- Joins a steam safety valve to its vessel, leads steam to the seat and carries the valve body. 8,000 a year.
- Datum: the flat face on which the body seats.
- Vessel, below: 1-11.5 NPT female boss. Fitters use a 36 mm open spanner.
- Body, above: M52×1.5 female thread, 10 mm deep from the datum, tightened with 100 Nm.
- Disc: flat lapped face, 14 to 26 mm diameter, resting 23 mm above the datum. A spring holds it down with 219 N, which must balance 8.62 bar.
- Adjusting ring round the nozzle: M24×1.5 female, 10.3 mm high, top 0.2 mm below the disc's face. It must be able to go 2.5 mm lower.
- Flow needs a clear bore of at least 14.1 mm.
- Saturated steam, about 180 °C.

The spring fixes the seat: 219 N / 0.862 MPa = 254 mm², so the land's mean diameter is 18 mm. It is 0.8 mm wide and lapped, which gives about 4.8 MPa of contact pressure.

The widest part is a 61 mm flange and the nozzle is only 24 mm across, so bar would mostly become chips. I hot forge CW617N brass upright and turn it from both ends. The hexagon keeps its forged skin. Its flats have 1.5° of draft and stay within 36 mm at the flange, so the spanner still goes on.

The inlet bore is 25 mm, which leaves 2.1 mm of wall under the first pipe thread root. It tapers to a 16 mm throat, above the 14.1 mm needed. A flat deck 10 mm above the datum gives the ring its 2.5 mm of downward travel. Reliefs 2.5 mm wide and 1 mm deep behind both straight threads let the tool run out, and let the body seat on the flange.

The model, in CadQuery:

```python
"""Base. It is drawn up to its flange with 100 Nm, metal to metal.

Heights run up from the inlet's end face at z = 0; the datum, on which the body seats, is at z = 41 (JOINT_Z).
"""

from math import atan2, cos, degrees, radians, sin, tan
import cadquery as cq

NPT_PITCH, NPT_TAPER, NPT_HEIGHT, NPT_FLAT = 25.4 / 11.5, 1 / 16, 1.65, 0.15
INLET_D, INLET_PITCH_D, INLET_TURNS, INLET_BORE = 33.4, 30.83, 9, 25
BASE_THREAD = (52, 1.5)
NOZZLE_THREAD = (24, 1.5)
RELIEF_W, RELIEF_DEPTH = 2.5, 1  # behind outside threads
NECK_D, NECK_Z, NECK_R, NECK_ANGLE = 32.4, 23, 4, 58
HEX_AF = 36
HEX_Z = 37
HEX_BLEND = 3
HEX_DRAFT = 1.5
FLANGE_D, RIM_Z, JOINT_Z = 61, 38.3, 41
DECK_Z, NOZZLE_Z, SEAT_Z = 51, 62, 64
THROAT_D, SEAT_D, SEAT_LAND, TAPER_Z = 16, 18, 0.8, (36, 48)
HEX_END = HEX_AF / 2 - (HEX_Z - NECK_Z) * tan(radians(HEX_DRAFT))


def toward(start, length, angle):
    return start[0] + length * cos(radians(angle)), start[1] + length * sin(radians(angle))


INLET_TIP_D = INLET_PITCH_D + NPT_HEIGHT
NECK_CENTER = (NECK_D / 2 + NECK_R, NECK_Z)
NECK_MID = toward(NECK_CENTER, NECK_R, 180 - NECK_ANGLE / 2)
NECK_END = toward(NECK_CENTER, NECK_R, 180 - NECK_ANGLE)
HEX_CHAMFER_END = toward(NECK_END, 6, 90 - NECK_ANGLE)
NOZZLE = [
    ((SEAT_D + SEAT_LAND) / 2, SEAT_Z),
    (NOZZLE_THREAD[0] / 2 - 1, SEAT_Z - 1),
    (NOZZLE_THREAD[0] / 2 - 1, NOZZLE_Z),
    (NOZZLE_THREAD[0] / 2, NOZZLE_Z - 1),
    (NOZZLE_THREAD[0] / 2, DECK_Z + RELIEF_W),
    (NOZZLE_THREAD[0] / 2 - RELIEF_DEPTH, DECK_Z + RELIEF_W),
    (NOZZLE_THREAD[0] / 2 - RELIEF_DEPTH, DECK_Z),
    (BASE_THREAD[0] / 2 - 1, DECK_Z),
    (BASE_THREAD[0] / 2, DECK_Z - 1),
    (BASE_THREAD[0] / 2, JOINT_Z + RELIEF_W),
    (BASE_THREAD[0] / 2 - RELIEF_DEPTH, JOINT_Z + RELIEF_W),
    (BASE_THREAD[0] / 2 - RELIEF_DEPTH, JOINT_Z),
]
THROAT = [
    ((SEAT_D - SEAT_LAND) / 2, SEAT_Z),
    (THROAT_D / 2, SEAT_Z - 1),
    (THROAT_D / 2, TAPER_Z[1]),
    (INLET_BORE / 2, TAPER_Z[0]),
    (INLET_BORE / 2, 0),
]


def turned(contour):
    """The solid between a turned contour and the z axis."""
    points = [(0, contour[0][1]), *contour, (0, contour[-1][1])]
    return cq.Workplane("XZ").polyline(points).close().revolve(360, (0, 0), (0, 1))


def pipe_thread(body, root_d, turns, start_angle):
    """Cuts the coarse taper helix turn by turn, from just outside the end face along z."""
    flank = NPT_HEIGHT + 0.05
    slope = atan2(NPT_TAPER, 2)
    for k in range(-1, turns):
        r, z = (root_d + k * NPT_PITCH * NPT_TAPER) / 2, k * NPT_PITCH
        vee = [
            (r + up, z + edge * (NPT_FLAT / 2 + up * tan(radians(30))))
            for up, edge in ((0, -1), (0, 1), (flank, 1), (flank, -1))
        ]
        # the helix is measured along the cone, so a full pitch in z is longer by its slope
        turn = cq.Wire.makeHelix(
            NPT_PITCH, NPT_PITCH / cos(slope), r, cq.Vector(0, 0, z), angle=degrees(slope)
        )
        cutter = cq.Workplane("XZ").polyline(vee).close().sweep(turn, isFrenet=True)
        body = body.cut(cutter.rotate((0, 0, 0), (0, 0, 1), start_angle))
    return body


def forged_hexagon():
    """The base's hexagon and the face of its flange, which stay as forged."""
    profile = (
        cq.Sketch()
        .polygon(
            [
                (0, HEX_Z),
                (HEX_AF / 2 - 2, HEX_Z),
                (FLANGE_D / 2, RIM_Z),
                (FLANGE_D / 2 + 0.1, JOINT_Z),
                (0, JOINT_Z),
                (0, HEX_Z),
            ]
        )
        .vertices(">>X[-2]")
        .fillet(1)
        .reset()
    )
    flange = cq.Workplane("XZ").placeSketch(profile).revolve(360, (0, 0), (0, 1))
    hexagon = (
        cq.Workplane("XY", origin=(0, 0, NECK_Z))
        .polygon(6, 2 * (HEX_END - 1) / cos(radians(30)))
        .offset2D(1)
        .extrude(RIM_Z - NECK_Z, taper=-HEX_DRAFT)
    )
    # the edges where the hexagon meets the flange
    root = cq.selectors.BoxSelector((-HEX_AF, -HEX_AF, HEX_Z), (HEX_AF, HEX_AF, HEX_Z + 0.6))
    return flange.union(hexagon).edges(root).fillet(HEX_BLEND)


# what is turned away around the inlet, the neck and the hexagon's corners
inlet_waste = (
    cq.Workplane("XZ")
    .moveTo(FLANGE_D / 2, 0)
    .lineTo(INLET_TIP_D / 2 - 1.8, 0)
    .lineTo((INLET_TIP_D + 1.5 * NPT_TAPER) / 2, 1.5)
    .lineTo(INLET_D / 2, (INLET_D - INLET_TIP_D) / NPT_TAPER)
    .lineTo(INLET_D / 2, NECK_Z - 2.5)
    .lineTo(NECK_D / 2, NECK_Z)
    .threePointArc(NECK_MID, NECK_END)
    .lineTo(*HEX_CHAMFER_END)
    .lineTo(FLANGE_D / 2, HEX_CHAMFER_END[1])
    .close()
    .revolve(360, (0, 0), (0, 1))
)

base = (
    forged_hexagon()
    .union(cq.Workplane("XY").circle(INLET_D / 2 + 1).extrude(NECK_Z))
    .cut(inlet_waste)
)
base = pipe_thread(base, INLET_PITCH_D - NPT_HEIGHT, INLET_TURNS, 240)
base = base.union(turned(NOZZLE)).cut(turned(THROAT))

result = base
```
